- Joins a robot's stem to the cross slide of a tool head. Datum: tool flange centre, z up, in mm.
- Stem from above: 64 diameter, end face at z −277, four M10 threads on a 42 circle at 45°; a 16 mm cross hole along y at z −235, for a pin 100 long.
- Runner plate below: top face at z −410, holes for M10 at (±84, ±61).
- Air cylinder from the front: its coupling bolts to a face at y −72, z −382, with M8 at x ±33. A nut 34 across reaches in to y −55, and the 27 mm rod end in it to y −31; they need 1 mm of float all round.
- A valve bank stands from x −102 outward, up to z −258.
- Loads: 1,500 N m of twist from the stem, 7.4 kN from the cylinder, about 100 kg hanging below.
- Its weight counts against the payload.
- 1,500 yearly.

The block bridges some 130 mm between the stem's end and the plate, over a much wider screw pattern. Solid, it would weigh about 16 kg, all taken from the payload. So it is a box open at the foot, sand-cast in A356, with walls from 9 mm and a 20 mm roof.

The inside has 44 mm corner radii, which leave metal for the four M10 threads without separate bosses. A thick round boss under the roof holds the stem 70 mm deep, bored to 64.04 mm, on a 20 mm floor for its screws.

The cross pin backs up the screws against twist. It bears 18 mm deep on each side, at centres 82 mm apart: 1,500 / 0.082 = 18 kN, or 64 MPa on the aluminium.

A block of metal behind the front wall takes the cylinder's thrust. A 36 mm bore through it gives the nut and rod end their float. Foot, top and front face are milled. At 196 mm wide, the block clears the valves by 4 mm.

CAD program (FreeCAD, mm):

```python
"""Carrier block."""

import math
import FreeCAD as App
import Part
from FreeCAD import Vector

CENTRE = [(0, 0)]
PITCH = {3: 0.5, 4: 0.7, 5: 0.8, 6: 1, 8: 1.25, 10: 1.5, 12: 1.75, 16: 2, 20: 2.5, 24: 3, 27: 2}
CLEAR = {3: 3.4, 4: 4.5, 5: 5.5, 6: 6.6, 8: 9, 10: 11, 12: 13.5, 16: 17.5, 24: 30}
STOCK = 3  # machining stock on castings
FIT_LEAD = 1
LEAD_ANGLE = 30


def polar(r, angle, about=(0, 0)):
    return (about[0] + r * math.cos(math.radians(angle)), about[1] + r * math.sin(math.radians(angle)))


def ring(pcd, count, start=0, about=(0, 0)):
    return [polar(pcd / 2, start + 360 * k / count, about) for k in range(count)]


def grid(us, vs):
    return [(u, v) for u in us for v in vs]


def corners(u0, u1, v0, v1, r):
    return [(u1 - r, v0 + r, r), (u1 - r, v1 - r, r), (u0 + r, v1 - r, r), (u0 + r, v0 + r, r)]


def shifted(spots, to):
    return [(u + to[0], v + to[1]) for u, v in spots]


BLOCK_TOP = -207
BLOCK_FOOT = -410
STEM_D, POST_SPOTS, POST_FOOT, CROSS_PIN, CROSS_PIN_LEVEL = 64, ring(42, 4, 45), BLOCK_TOP - 70, (16, 100), BLOCK_TOP - 28
BLOCK, BLOCK_SPOTS = corners(-98, 98, -75, 75, 12), grid((-84, 84), (-61, 61))
CYLINDER_LEVEL = -382
ROD_FACE = -72
ROD_FLOAT = 1
ROD_NUT_D = 34
COUPLING_SPOTS = [(-33, 0), (33, 0)]


def point(axis, spot, along):
    u, v = spot
    return Vector(*{"Y": (u, along, v), "Z": (u, v, along)}[axis])


def hull(axis, circles, along, inset=0):
    """The wire of a rectangle rounded by its corner circles (u, v, r)."""
    edges = []
    for k, a in enumerate(circles):
        b = circles[(k + 1) % 4]
        r, normal = a[2] - inset, 90 * k
        arc = [point(axis, polar(r, normal - turn, a), along) for turn in (90, 45, 0)]
        edges.append(Part.Arc(*arc).toShape())
        edges.append(Part.LineSegment(arc[-1], point(axis, polar(r, normal, b), along)).toShape())
    return Part.Wire(edges)


def drafted(*levels):
    """Straight slopes through outlines at levels (circles, inset, along)."""
    return Part.makeLoft([hull("Z", circles, along, inset) for circles, inset, along in levels], True, True)


def rounded_cone(foot_d, foot, top_d, top, r):
    """An upright cone with its foot edge rounded."""
    cone = Part.makeCone(foot_d / 2, top_d / 2, top - foot, Vector(0, 0, foot))
    return cone.makeFillet(r, [e for e in cone.Edges if abs(e.CenterOfMass.z - foot) < 0.01])


def faced(axis, circles, mouth, floor):
    """The cutter of a flat face."""
    return [Part.Face(hull(axis, circles, mouth)).extrude(point(axis, (0, 0), floor - mouth))]


def seat(axis, spots, mouth, floor, d, lead=0):
    """The cutters of round recesses, flared at the mouth if they have a lead."""
    way = point(axis, (0, 0), math.copysign(1, floor - mouth))
    cutters = []
    for spot in spots:
        start = point(axis, spot, mouth)
        cutter = Part.makeCylinder(d / 2, abs(floor - mouth), start, way)
        if lead:
            flare = lead * math.tan(math.radians(LEAD_ANGLE))
            cutter = cutter.fuse(Part.makeCone(d / 2 + flare, d / 2, lead, start, way))
        cutters.append(cutter)
    return cutters


def drill(axis, spots, mouth, end, d, tapped=False):
    """The cutters of drilled or tapped holes, with their drill points."""
    way, depth = point(axis, (0, 0), math.copysign(1, end - mouth)), abs(end - mouth)
    if tapped:
        pilot_d, pilot_depth = round(d - PITCH[d] + 0.01, 1), depth + 3 * PITCH[d]
    else:
        pilot_d, pilot_depth = d, depth + 0.5
    cutters = []
    for spot in spots:
        start = point(axis, spot, mouth)
        cutter = Part.makeCylinder(pilot_d / 2, pilot_depth, start, way)
        cutter = cutter.fuse(Part.makeCone(pilot_d / 2, 0, 0.3 * pilot_d, start + way * pilot_depth, way))
        if tapped:
            cutter = cutter.fuse(Part.makeCylinder(d / 2, depth, start, way))
        cutters.append(cutter)
    return cutters


def block_casting():
    room, rib = corners(-89, 89, -66, 66, 44), corners(-44, 44, -70, -42, 8)
    carrier = drafted((BLOCK, 0, BLOCK_FOOT - STOCK), (BLOCK, 4, BLOCK_TOP + STOCK))
    carrier = carrier.cut(drafted((room, 0, BLOCK_FOOT - STOCK), (room, 6, BLOCK_TOP - 26), (room, 12, BLOCK_TOP - 20)))
    carrier = carrier.fuse(drafted((rib, 0, BLOCK_FOOT - STOCK), (corners(-48, 48, -68, -38, 8), 0, BLOCK_TOP - 15))).removeSplitter()  # for the rod's coupling
    carrier = carrier.fuse(rounded_cone(96, POST_FOOT - 20, 106, BLOCK_TOP - 15, 8)).removeSplitter()  # for the post's socket
    return carrier.cut(rounded_cone(STEM_D - 12, POST_FOOT + STOCK, STEM_D - 2 * STOCK, BLOCK_TOP + STOCK, 4))


block_cuts = [
    *faced("Z", corners(-101, 101, -78, 78, 12), BLOCK_FOOT - STOCK, BLOCK_FOOT),  # foot face
    *faced("Z", BLOCK, BLOCK_TOP + STOCK, BLOCK_TOP),  # top face
    *seat("Z", CENTRE, BLOCK_TOP, POST_FOOT, STEM_D + 0.04, FIT_LEAD),  # socket
    *faced("Y", corners(-45, 45, CYLINDER_LEVEL - 32, CYLINDER_LEVEL + 28, 12), -76, ROD_FACE),  # rod face
    *seat("Y", [(0, CYLINDER_LEVEL)], ROD_FACE, -30, ROD_NUT_D + 2 * ROD_FLOAT),  # nut room
]
block_holes = [
    *drill("Z", POST_SPOTS, POST_FOOT, POST_FOOT - 20, CLEAR[10]),  # stem
    *drill("Y", [(0, CROSS_PIN_LEVEL)], 73, -73, CROSS_PIN[0]),  # pin
    *drill("Z", BLOCK_SPOTS, BLOCK_FOOT, BLOCK_FOOT + 24, 10, tapped=True),  # plate
    *drill("Y", shifted(COUPLING_SPOTS, (0, CYLINDER_LEVEL)), ROD_FACE, ROD_FACE + 20, 8, tapped=True),  # coupling
]

carrier = block_casting()
for cutter in block_cuts + block_holes:
    carrier = carrier.cut(cutter)

result = carrier.removeSplitter()
Part.show(result)
```
